- A robot's left lower arm and hand in one. It swings on the elbow servo, carries 50 g and pushes the robot up from the floor. It grips nothing.
- Datum: elbow axis; x outward, y back, z up.
- Outside: a 22 mm servo horn bears at x = 34.65, with four M2 screws on a 16 mm circle and an 8.6 mm hub that reaches in through the cheek. Its 5.8 mm shaft is in place when the hand is slid on from below.
- Inside: a 5.55 mm bush, its seat's inner face at x = −10.9.
- The servo's case lies between, from y = −10 to 29 and z = −10 to 10. So do the flanges of its bracket, with their outer faces at x = −9.95 and 31.45; screw heads stand 0.6 mm out from the latter.
- Swing: 155° forward, 20° back.
- The tip must touch the floor 82 mm from the axis. At stall, 1.3 N·m, that is 16 N.
- 200 a year.

The hand needs a fork at the top and a stiff, blunt tip. A folded tray does both: a back, two sides that run up as cheeks, and a turned-up end. It is 1.2 mm 5052 aluminium, laser cut and folded.

The sides make it 11 mm deep. Where the large window in the back reaches its full width, 16 N at the tip gives 16 × 48.5 = 776 N·mm. If one side took it all, that would be about 24 MPa. The horn's cheek sees more just above the back, about 36 MPa, so the window and the two 16 mm holes do not set the strength.

The back starts 14.5 mm below the elbow. With the hand 20° back, its upper edge passes 0.5 mm under the servo.

A 6.2 mm slot opens upward from the horn's hub hole, so that the cheek passes over the shaft. The other cheek has a closed 5.5 mm hole for the bush. The horn's threads are drawn inward into collars.

CAD program (OpenSCAD, mm):

```openscad
// Left hand. An open paddle with turned-up edges, forked over the elbow servo.

$fn = 96;
eps = 0.01;

T = 1.2;
BEND_R = 1.2;
B = BEND_R + T;  // from a fold's outer corner to where the wall is flat
FOLD_HOLE = 1.6;  // the row of holes that marks each fold
FOLD_PITCH = 9.5;
TAP = 2;
COLLAR_D = TAP + T;  // each tapped hole is drawn out to one diameter of thread
COLLAR_H = 0.8;
FOLD_PLAY = 0.25;  // at the shoulder, between a servo and its bracket's walls; here it only helps to set the elbow servo's place in x
SERVO_L = 39;
SERVO_W = 20;
SERVO_H = 35;
HALF = SERVO_W / 2;  // also from the output to the near end
TAIL = SERVO_L - HALF;
SLOT_W = 6.2;  // lets the spline into a one-piece fork
HORN_GAP = 2;  // between the servo's plate and the cheek: the cheek's collars pass 0.6 over the case screws' heads
CHEEK_AT = T + HORN_GAP;
HORN_PCD = 16;
HUB_HOLE = 9;
HORN_SCREWS = [for (i = [-1, 1], j = [-1, 1]) [i, j] * HORN_PCD / 2 / sqrt(2)];
CHEEK_R = 11.5;
LUG_R = 6;
PIVOT_HOLE = 5.5;
FLANGE_T = 0.5;
FLOAT = 0.45;  // each way along the pivot, for the scatter of both brackets' folds and of the horn's seat
PIVOT_GAP = FLANGE_T + FLOAT;
HAND_L = 82;
FAR = TAIL + FOLD_PLAY;
ELBOW_OUT = FAR + 1;
ELBOW_IN = ELBOW_OUT - SERVO_H - 4;  // room for the pivot screw's tip
HAND_IN = ELBOW_IN - T - PIVOT_GAP;
HAND_OUT = ELBOW_OUT + CHEEK_AT;
HAND_BACK = 7.8;

// Drawn in x and y; the wall rises from z.
module level(z) {
    translate([0, 0, z]) children();
}

// Drawn in y and z; the wall lies to the left of x.
module side(x) {
    translate([x, 0, 0]) rotate([90, 0, 90]) children();
}

// Drawn in x and z; the wall lies in front of y.
module front(y) {
    translate([0, y, 0]) rotate([90, 0, 0]) children();
}

function xy(c) = [c[0], c[1]];
function unit(v) = v / norm(v);

function arc(centre, r, start, sweep) =
    let (n = ceil(abs(sweep) * $fn / 360))
    [for (k = [0:n]) centre + r * [cos(start + sweep * k / n), sin(start + sweep * k / n)]];

// The points that round corner c, between its neighbours before and after.
function rounded(before, c, after) =
    let (
        r = c[2],
        u = unit(xy(before) - xy(c)),
        v = unit(xy(after) - xy(c)),
        half = acos(u * v) / 2,
        centre = xy(c) + unit(u + v) * r / sin(half),
        from = xy(c) + u * r / tan(half) - centre,
        turn = cross(u, v) < 0 ? 1 : -1
    )
    arc(centre, r, atan2(from[1], from[0]), turn * (180 - 2 * half));

// A polygon of corners [u, v], or [u, v, radius].
module outline(corners) {
    n = len(corners);
    polygon([
        for (i = [0:n - 1])
            each len(corners[i]) == 3
                ? rounded(corners[(i + n - 1) % n], corners[i], corners[(i + 1) % n])
                : [corners[i]]
    ]);
}

module holes(diameter, places) {
    for (p = places) translate(p) circle(d = diameter);
}

module spline_slot() {
    translate([-SLOT_W / 2, 0]) square([SLOT_W, CHEEK_R + 2]);
}

// A right-angled fold with its row of holes, its outer corner along z from the origin. Its two walls leave it along x and y.
module fold(length, pitch = FOLD_PITCH) {
    count = floor((length - 5) / pitch) + 1;
    translate([B, B, 0])
        difference() {
            linear_extrude(length)
                polygon(concat(
                    [[-B, eps]],
                    arc([0, 0], B, 180, 90),
                    [[eps, -B], [eps, -BEND_R]],
                    arc([0, 0], BEND_R, 270, -90),
                    [[-BEND_R, eps]]
                ));
            for (k = [0:count - 1])
                translate([0, 0, length / 2 + (k - (count - 1) / 2) * pitch])
                    rotate([0, 90, 225])
                        cylinder(h = B + 0.6, r1 = FOLD_HOLE / 2 - 0.35, r2 = FOLD_HOLE / 2 + 0.35);  // folding flares each hole
        }
}

first = HAND_IN + BEND_R;
last = HAND_OUT - BEND_R;
middle = (HAND_IN + HAND_OUT) / 2;
top = -14.5;
bottom = -HAND_L + B + 0.6;
root = HAND_BACK - BEND_R;
edge = -2;

module paddle() {
    front(HAND_BACK + T)
        linear_extrude(T)
            difference() {
                outline([[first, top], [last, top], [last, -HAND_L + B], [first, -HAND_L + B]]);
                translate([middle, -37.5])
                    offset(r = 15) square([35 - 2 * 15, 38 - 2 * 15], center = true);
                holes(16, [[middle - 9.3, -67], [middle + 9.3, -67]]);
            }
}

// The wall on the horn, with the hole for the horn's hub and four tapped collars.
module cheek() {
    side(HAND_OUT)
        difference() {
            union() {
                linear_extrude(T)
                    difference() {
                        union() {
                            outline([[root, bottom], [root, 0], [-10, -5], [edge, -22, 4], [edge, bottom + 3, 1], [edge + 3, bottom]]);
                            circle(CHEEK_R);
                        }
                        circle(d = HUB_HOLE);
                        spline_slot();
                    }
                translate([0, 0, -COLLAR_H])
                    linear_extrude(COLLAR_H + eps) holes(COLLAR_D, HORN_SCREWS);
            }
            translate([0, 0, -COLLAR_H - eps])
                linear_extrude(COLLAR_H + T + 2 * eps) holes(TAP, HORN_SCREWS);
        }
}

// The wall on the pivot.
module lug() {
    side(HAND_IN - T)
        linear_extrude(T)
            difference() {
                outline([[root, bottom], [root, LUG_R, 5], [-7, LUG_R, 5], [edge, -22, 5], [edge, bottom + 3, 1], [edge + 3, bottom]]);
                circle(d = PIVOT_HOLE);
            }
}

module end_wall() {
    level(-HAND_L)
        linear_extrude(T)
            outline([[first + 0.6, root], [first + 0.6, edge, 3], [last - 0.6, edge, 3], [last - 0.6, root]]);
}

union() {
    paddle();
    cheek();
    lug();
    end_wall();
    translate([HAND_IN - T, HAND_BACK + T, bottom]) rotate([0, 0, -90]) fold(top - bottom);
    translate([HAND_OUT + T, HAND_BACK + T, bottom]) rotate([0, 0, 180]) fold(top - bottom);
    translate([first + 0.6, HAND_BACK + T, -HAND_L]) rotate([0, -90, 180]) fold(last - first - 1.2, pitch = 8);
}
```
